The hub joins two folding propeller blades to a small drone motor. Heights are from the motor bell's flat top, 18.3 mm across, which has two M1.6 threads 10 mm apart on one diameter and a 2.0 mm shaft standing 1.5 mm proud. On the crossing diameter, 11.6 mm apart, the blades' eyes (5.7 mm across, 2.3 mm thick) swing on two 3.0 mm posts of a cap. The cap's underside lies at 5.24, its posts end at 2.10 and have 1.1 mm bores, and it has a 1.5 mm hole in its middle. At 14,000 rpm each blade pulls outward with 54 N, and the motor gives up to 14 mN·m. The yearly need is 400,000, for outdoor use.

A blade's 54 N pull calls for a stiff, strong plastic, so the hub is injection moulded in glass-filled nylon.

Under each eye a round pad rises to 2.7 mm. With the cap at 5.24 mm that leaves 2.54 mm for a 2.3 mm eye, so the blade swings freely with little rattle. Each pad has a 0.6 mm deep recess for the foot of the cap's post, and a 1.4 mm screw from below draws the post into it. The post is thus held at both ends. A 4 mm pillar carries the cap's middle, and its pin enters the cap's hole.

The motor's shaft centres the hub in a 2.05 mm hole. Two M1.6 screws sit in 3.5 mm wells and take the torque, 14 / (2 × 5) = 1.4 N each. Between these points only a thin rim and cross bars, 1.4 mm high, are left, to save spinning mass. The rim is 17.6 mm across and stays inside the bell.

The part in FreeCAD (millimetres):

```python
"""Hub."""

import math

import FreeCAD as App
import Part
from FreeCAD import Vector

WALL = 1.2  # the arm's floor under the motor
RIB = 1.0
FINE_DRAFT = math.tan(math.radians(0.6))  # bosses, ribs and bores
SMALL, LARGE = 1.4, 1.7  # the two sizes of tapping screw
SCREWS = {SMALL: (1.1, 1.5, 3.1, 3.2), LARGE: (1.35, 1.9, 3.7, 3.7)}  # pilot, clearance, well for the head, boss
LEAD = 0.3  # the usual lead-in of a pin or a hole; the posts' recesses have half
ARM_SPLIT = 32
MOTOR_Z = ARM_SPLIT + WALL
MOTOR_HEIGHT = 12
SHAFT_D = 2
HUB_PCD = 10
MOTOR_SCREW = 1.6
HUB_Z = MOTOR_Z + MOTOR_HEIGHT
HUB_D, HUB_RIM, HUB_EARS, HUB_FLOOR, HUB_SEAT = 17.6, 1.4, 2.1, 0.8, 2.7
BLADE_PIVOT, EYE_R, EYE_T, BLADE_POST, BLADE_PLAY = 5.8, 2.85, 2.3, 3, 0.12
POST_SPIGOT, BLADE_SCREW_Z = 0.6, 1.3  # each blade's post is seated in the hub
BLADE_Z = HUB_Z + HUB_SEAT + BLADE_PLAY
CAP_Z = BLADE_Z + EYE_T + BLADE_PLAY
CAP_T = 1.55


def peg(at, d, tip, root, draft=FINE_DRAFT):
    """A round boss, or the core pin of a hole: d across at its tip, and growing toward its root."""
    base = Vector(*at, tip)
    axis = Vector(0, 0, math.copysign(1, root - tip))
    height = abs(root - tip)
    if not draft:
        return Part.makeCylinder(d / 2, height, base, axis)
    return Part.makeCone(d / 2, d / 2 + height * draft, height, base, axis)


def spigot(at, d, tip, root, draft=FINE_DRAFT):
    """A peg with a lead-in at its tip."""
    shape = peg(at, d, tip, root, draft)
    return shape.makeChamfer(LEAD, [e for e in shape.Edges if abs(e.CenterOfMass.z - tip) < 1e-4])


def funnel(at, d, mouth, inward, size=LEAD):
    """The lead-in of a hole d across, which goes up (1) or down (-1) from its mouth."""
    return peg(at, d - 0.2, mouth + inward * (size + 0.1), mouth - inward * 0.05, 1)


def screw_well(at, size, seat, top, outside):
    """The well for a screw's head, and the hole from there up to top."""
    return peg(at, SCREWS[size][2], seat, outside).fuse(peg(at, SCREWS[size][1], top, seat - 0.1, 0))


def bar(length, width, height):
    """A rib on the hub's floor, centred on the axis."""
    return Part.makeBox(length, width, height, Vector(-length / 2, -width / 2, 0))


rim = Part.makeCylinder(HUB_D / 2, HUB_RIM).cut(Part.makeCylinder(HUB_D / 2 - RIB, HUB_RIM))
bosses = [bar(HUB_D - RIB, 2 * EYE_R - 0.4, HUB_RIM), bar(2.4, HUB_D - RIB, HUB_RIM)]
for y in (-HUB_PCD / 2, HUB_PCD / 2):
    bosses.append(Part.makeCylinder(3, HUB_EARS, Vector(0, y, 0)))
for x in (-BLADE_PIVOT, BLADE_PIVOT):
    bosses.append(Part.makeCylinder(EYE_R, HUB_SEAT, Vector(x, 0, 0)))
bosses.append(peg((0, 0), 4, CAP_Z - HUB_Z, 0))  # the pillar that carries the cap, with its pilot
bosses.append(spigot((0, 0), 1.4, CAP_Z + CAP_T - 0.1 - HUB_Z, 1, 0))
hub = rim.multiFuse(bosses).removeSplitter()

holes = [peg((0, 0), SHAFT_D + 0.05, 2, -1, 0), funnel((0, 0), SHAFT_D + 0.05, 0, 1)]
for y in (-HUB_PCD / 2, HUB_PCD / 2):
    holes += [peg((0, y), 3.5, HUB_FLOOR, 4, 0), peg((0, y), MOTOR_SCREW + 0.2, -1, 1, 0)]
for x in (-BLADE_PIVOT, BLADE_PIVOT):
    holes.append(screw_well((x, 0), SMALL, BLADE_SCREW_Z, 4, -1))
    holes.append(peg((x, 0), BLADE_POST + 0.1, HUB_SEAT - POST_SPIGOT, 4, 0))
    holes.append(funnel((x, 0), BLADE_POST + 0.1, HUB_SEAT, -1, LEAD / 2))
for hole in holes:
    hub = hub.cut(hole)

result = hub.removeSplitter()
Part.show(result)
```
